At the end of a robot vacuum's arm, the last gear also serves as the side brush's shaft. Measure along its axis from the gear's upper face downward, in mm.

- Driven by an idler of 36 teeth, module 0.8, shift -0.3, at a centre distance of 28.56, present from 0 to 3.8. Ratio 1:1, pressure angle 20°.
- Above: a fixed stub 4 thick that reaches down to 2.8, on a boss 8 across.
- Below: a bronze bush with a bore of 8, from 8.6 to 16.6. Under it a felt washer, bore 7.7, from 17.6 to 18.6.
- The brush has a hexagonal socket, 6.5 across flats, from 18.6 to 22.2, and a hole for a 2.2 screw from below. The user changes the brush.
- 96 rpm, up to 0.22 N m; knocks on the bristles.
- Dust and hair from below.
- 300,000 a year.

Gear and shaft are one piece of acetal, so no joint has to carry the torque. The centre distance asks for 36 teeth without profile shift. They carry 0.22 / 0.0144 = 15 N on 3.8 mm of width, about 14 MPa with a form factor of 0.35. The web is 0.8 mm thinner on each side, so the rim shrinks more evenly.

The top runs on the stub in a bore of 4.2 mm, and the bush guides the lower end, so a knock on the brush is held at two places. The journal is 7.85 mm, which leaves 0.15 mm for moulding tolerance and heat. It must be parallel, so two side cores form it. Where they meet it has two small flats, and flash there can't touch the bush.

A hexagon of 6.4 mm takes the brush, and a blind pilot of 1.75 mm takes its screw. The bore from above stops 2 mm short of that pilot. The gate is on the hub, outside the ring that rubs.

CAD program (FreeCAD, mm):

```python
"""Brush gear, drawn upside down: z runs from the gear's upper face downward."""

import math
import FreeCAD as App
import Part
from FreeCAD import Vector

DRAFT = 0.6
SMALL_PILOT = 1.75
BRUSH_WHEEL = (36, 0.8, 0)
BACKLASH = 0.08  # taken off each tooth, in modules
GEAR_LOW = 2.9
HEX, JOURNAL, JOURNAL_PLAY = 6.4, 8, 0.15


def toward(distance, angle, z=0):
    return Vector(distance * math.cos(math.radians(angle)), distance * math.sin(math.radians(angle)), z)


ARM_TOP = 33.5
BRUSH_Z = (5, 12)
BRUSH_WEB = (7, 8.4)


def hexagon(flats, z):
    radius = flats / 2 / math.cos(math.radians(30))
    return Part.makePolygon([toward(radius, 60 * k, z) for k in range(6)] + [toward(radius, 0, z)])


def hex_prism(flats, root, tip, angle=DRAFT):
    """The hexagon at the level root, drawn to the level tip and narrowing on the way."""
    narrowing = 2 * abs(tip - root) * math.tan(math.radians(angle))
    return Part.makeLoft([hexagon(flats, root), hexagon(flats - narrowing, tip)], True, True)


def peg(diameter, root, tip, angle=DRAFT):
    """A drafted pin or blind hole, of that diameter at its root."""
    length = abs(tip - root)
    way = Vector(0, 0, math.copysign(1, tip - root))
    tip_r = diameter / 2 - length * math.tan(math.radians(angle))
    return Part.makeCone(diameter / 2, tip_r, length, Vector(0, 0, root), way)


def gear_outline(gear):
    """Involute teeth of 20 degrees, the first on the x axis."""
    teeth, module, shift = gear
    pitch, pressure = module * teeth / 2, math.radians(20)
    base, root, tip = pitch * math.cos(pressure), pitch - module * (1.25 - shift), pitch + module * (1 + shift)

    def involute(angle):
        return math.tan(angle) - angle

    def half(r):
        return math.degrees((math.pi / 2 + 2 * shift * math.tan(pressure) - BACKLASH) / teeth + involute(pressure)
                            - involute(math.acos(min(base / r, 1))))

    def point(r, side, middle):
        return toward(r, middle + side * half(r))

    flank = 0.55 * root + 0.45 * tip
    edges = []
    for k in range(teeth):
        middle = 360 * k / teeth
        following = 360 * ((k + 1) % teeth) / teeth
        edges.append(Part.Arc(point(root, -1, middle), point(flank, -1, middle), point(tip, -1, middle)).toShape())
        edges.append(Part.Arc(point(tip, -1, middle), point(tip, 0, middle), point(tip, 1, middle)).toShape())
        edges.append(Part.Arc(point(tip, 1, middle), point(flank, 1, middle), point(root, 1, middle)).toShape())
        edges.append(Part.LineSegment(point(root, 1, middle), point(root, -1, following)).toShape())
    return Part.Face(Part.Wire(edges))


GEAR_W = 3.8
BRUSH_JOURNAL = (8.4, ARM_TOP - GEAR_LOW - BRUSH_Z[1])


def dished_wheel(gear, hub_r):
    """A wheel whose web is thinner than its rim."""
    web_r = gear[1] * (gear[0] / 2 - 4.2)
    wheel = gear_outline(gear).extrude(Vector(0, 0, GEAR_W))
    for z in (0, GEAR_W - 0.8):
        at = Vector(0, 0, z)
        wheel = wheel.cut(Part.makeCylinder(web_r, 0.8, at).cut(Part.makeCylinder(hub_r, 0.8, at)))
    return wheel


def journal(z0, z1):
    """A parallel journal for a bush. Two side cores form it, and their flash stays on its two flats."""
    diameter = JOURNAL - JOURNAL_PLAY
    r, y = diameter / 2, (diameter - 0.2) / 2
    x = math.sqrt(r ** 2 - y ** 2)
    profile = Part.Wire([
        Part.Arc(Vector(x, -y, z0), Vector(r, 0, z0), Vector(x, y, z0)).toShape(),
        Part.LineSegment(Vector(x, y, z0), Vector(-x, y, z0)).toShape(),
        Part.Arc(Vector(-x, y, z0), Vector(-r, 0, z0), Vector(-x, -y, z0)).toShape(),
        Part.LineSegment(Vector(-x, -y, z0), Vector(x, -y, z0)).toShape(),
    ])
    return Part.Face(profile).extrude(Vector(0, 0, z1 - z0))


end = ARM_TOP - GEAR_LOW - BRUSH_WEB[1]
gear = dished_wheel(BRUSH_WHEEL, 5.8).multiFuse([
    peg(10, GEAR_W, BRUSH_JOURNAL[0]),
    journal(*BRUSH_JOURNAL),
    hex_prism(HEX, BRUSH_JOURNAL[1], end),
]).removeSplitter()
gear = gear.cut(peg(4.2, 0, 14)).cut(peg(SMALL_PILOT, end, end - 6.2))

result = gear
Part.show(result)
```
